- The stop control at the front edge of a liquid handling robot. Pressed anywhere, it must open a switch, with no more than 8 N and 3 mm of travel.
- Depths are from the fascia's front face, positions from the opening's centre.
- Opening: 64.8 mm long, bowed from 18.8 mm high at the ends to 24.8 mm in the middle. From 5 mm deep to the back it widens to 69 x 29 mm.
- A fixed bracket's face is 10 mm deep, with a 5 mm hole at the centre.
- Behind the hole, the switch's plunger ends 13.1 mm deep. It opens after 0.7 mm and can travel 3 mm.
- Two return springs stand on the bracket, 20 mm to each side. They are 4.8 mm inside and 11.5 mm long with the key out.
- Wiped with 70% ethanol.
- Yearly need: 300.

Cap, stem and spring seats come out of one mould, so the key is injection moulded in ABS, with 2.5 mm walls and 1 degree of draft.

The body is 64 mm long and 24 mm high in the middle, 0.4 mm clear of the opening all round. It stands 4 mm proud, so 1 mm still shows when it is fully pressed and the fascia does not stop the finger.

A 2 mm flange reaches 2 mm past the body. The step in the opening keeps it in, and the bracket stops it after 10 - 5 - 2 = 3 mm.

The stem is 14.3 mm long and ends 0.3 mm short of the plunger. The switch therefore opens at 0.3 + 0.7 = 1 mm. Pressed at one end, the key tips about the other, and its middle still moves about 1.5 mm.

Two short pegs, 4.4 mm at the root, centre the springs. The pressing force is to be tested.

The model, in build123d:

```python
"""Stop key.

z = 0 is the back of the flange, 7 mm deep with the key out, and z points out of the fascia.
x and y start at the opening's centre. FRONT_Y and BASE_FRONT are the fascia's front and back faces, as placed on the robot.
"""

from build123d import *

UNDER = (Align.CENTER, Align.CENTER, Align.MAX)
CUT = Mode.SUBTRACT
FRONT_Y = -252
WALL = 2.5
DRAFT = 1
BASE_FRONT = -242
KEY_L = 64
KEY_W = 24
KEY_PROUD = 4
KEY_TRAVEL = 3
KEY_SPRING_X = 20
KEY_H = BASE_FRONT - FRONT_Y - KEY_TRAVEL + KEY_PROUD
KEY_SPRING_L = KEY_H - WALL + KEY_TRAVEL


def key_outline(grow):
    x, y, end = KEY_L / 2 + grow, KEY_W / 2 + grow, KEY_W / 2 - 3 + grow
    with BuildSketch() as outline:
        with BuildLine():
            for s in (-1, 1):
                ThreePointArc((-x, s * end), (0, s * y), (x, s * end))
                Line((s * x, -end), (s * x, end))
        make_face()
        fillet(outline.vertices(), 3 + grow)
    return outline.sketch


def key_body(inset):
    return extrude(key_outline(-inset), KEY_H - inset, taper=DRAFT, mode=Mode.PRIVATE)


with BuildPart() as key:
    add(key_body(0))
    fillet(key.edges().group_by(Axis.Z)[-1], 1.5)
    extrude(key_outline(2), 2)
    add(key_body(WALL), mode=CUT)
    with Locations((0, 0, KEY_H - WALL)):
        Cone(1.5, 1.8, KEY_SPRING_L + 2.8, align=UNDER)  # works the switch
        with Locations((-KEY_SPRING_X, 0), (KEY_SPRING_X, 0)):
            Cone(1.8, 2.2, 2, align=UNDER)

result = key.part
```
